In each end leg wheel of a walking robot, one flat centre piece ties three wooden spokes, 120 degrees apart, to the axle. From the wheel's axis, the axle is 12 mm across and drives through a 2.5 mm cross pin, 16 mm long, which 20 mm washers on either side must keep shut in; each spoke is 25 mm wide, lies flat against the piece from a radius of 15 mm outwards, and has two 2.2 mm holes, 21 mm out along its centre line and 5.5 mm to either side of it. The drive reverses at up to 2 N m, a foot at 105 mm radius can be pushed sideways with 49 N, the robot stays dry, and four pieces are needed a year.

The cross pin sets the thickness: 3 mm of sheet takes a 2.5 mm pin between the washers without their pinching it. Two notches, 17 mm over their ends and 2.7 mm wide, hold the pin beside the 12.2 mm bore. At 2 N m each end of the pin pushes with about 140 N.

A triangle of 90 mm side puts most of its metal along the spokes. With 3 mm corner radii it reaches 49 mm out along each one, which gives a 34 mm lap for glue.

The sideways push bends the bare sheet between washer and spoke. At 15 mm radius it is 43 mm wide, but the spoke loads only 25 mm of that, and the washer holds only 20 mm. Counting 20 mm at the washer's edge, 49 N at a 95 mm lever gives about 155 MPa. That is just under the 160 MPa or so that 5052-H32 bears at the least before it yields, so the sheet holds with little to spare.

Outline, bore and notches are laser-cut in one go. The 2.2 mm screw holes are finer than the sheet is thick, so they are drilled.

The part in FreeCAD (millimetres):

```python
"""End hub."""

import math
import FreeCAD as App
import Part
from FreeCAD import Vector

WOOD_HOLE = 2.2
NOTCH_W = 2.7
NOTCH_L = 17
LEGS = 3
HUB_SIDE, HUB_T, HUB_CORNER, HUB_HOLE = 90, 3, 3, 12.2
END_LEG = dict(screws=21, gauge=11)


def root_holes(leg):
    return [(leg["screws"], side * leg["gauge"] / 2) for side in (-1, 1)]


leg = END_LEG
angles = [i * 360 / LEGS for i in range(LEGS)]

radius = HUB_SIDE / math.sqrt(3)
corners = [Vector(radius * math.cos(math.radians(a)), radius * math.sin(math.radians(a)), 0) for a in angles]
outline = Part.makePolygon(corners + corners[:1])
plate = Part.Face(outline).extrude(Vector(0, 0, HUB_T))
upright = [e for e in plate.Edges if e.BoundBox.ZLength > HUB_T / 2]
plate = plate.makeFillet(HUB_CORNER, upright)

plate = plate.cut(Part.makeCylinder(HUB_HOLE / 2, HUB_T + 2, Vector(0, 0, -1)))
plate = plate.cut(Part.makeBox(NOTCH_L, NOTCH_W, HUB_T + 2, Vector(-NOTCH_L / 2, -NOTCH_W / 2, -1)))

for angle in angles:
    for x, y in root_holes(leg):
        hole = Part.makeCylinder(WOOD_HOLE / 2, HUB_T + 2, Vector(x, y, -1))
        plate = plate.cut(hole.rotated(Vector(0, 0, 0), Vector(0, 0, 1), angle))

result = plate
Part.show(result)
```
